Robot joints and their parts travel in a tray, from which a gripper picks them. This plate sets their places.

- Tray: 356 x 600 mm inside. The plate stands in it on four bought legs with M5 studs, 10 mm long, from below.
- At least nine places. The largest part is a joint with a 114 mm barrel, standing on end; its side port reaches 68 mm from the barrel's axis.
- Each place takes one of two locators from above: a 12 mm grooved steel pin, pressed in, or a plastic seat whose stub snaps through a 12 mm hole in a 10 mm plate. Some joints stand on the plate without a locator.
- Load: up to 200 N, spread out.
- It mustn't scratch machined aluminium.
- 60 a year.

A joint measures 114 mm one way and 57 + 68 = 125 mm along its port. With all ports pointing along the tray, places at 118 x 146 mm leave 4 mm between barrels and 21 mm at the ports. Three by four fit, so there are 12 places.

Acetal is soft enough for machined faces and still grips a grooved pin. The plate is 10 mm thick, as the snap seats need, and 355 x 599 mm, which leaves 0.5 mm all round in the tray. It is routed from sheet, and the twelve 12 mm holes are reamed in a jig.

Four M5 threads for the legs lie at ±153.4 and ±146 mm, between the rows of holes. Across that span, 200 N bends the plate by about 0.5 mm at first, and its ends sag by roughly 1 mm. Creep will add to that under a standing load.

The model, in build123d:

```python
"""Nest plate."""

from functools import cache
from build123d import *

TRAY_W = 360
TRAY_L = 604
TRAY_T = 2
NEST_T = 10
NEST_PITCH = (118, 146)
NEST_PIN = 12
DOWN = (Align.CENTER, Align.CENTER, Align.MAX)
CUT = Mode.SUBTRACT


def drill(mouths, d, depth):
    with Locations(*mouths):
        Cylinder(d / 2, depth, align=DOWN, mode=CUT)


def nest_places():
    return [(i * NEST_PITCH[0], (k - 1.5) * NEST_PITCH[1]) for k in range(4) for i in (-1, 0, 1)]


def nest_leg_holes():
    return [Pos(s * 1.3 * NEST_PITCH[0], k * NEST_PITCH[1], NEST_T) for s in (1, -1) for k in (1, -1)]


@cache
def make_nest():
    with BuildPart() as nest:
        with BuildSketch():
            RectangleRounded(TRAY_W - 2 * TRAY_T - 1, TRAY_L - 2 * TRAY_T - 1, 5)
        extrude(amount=NEST_T)
        drill([Pos(*p, NEST_T) for p in nest_places()], NEST_PIN, NEST_T)
        drill(nest_leg_holes(), 5, NEST_T)
    return nest.part


result = make_nest()
```
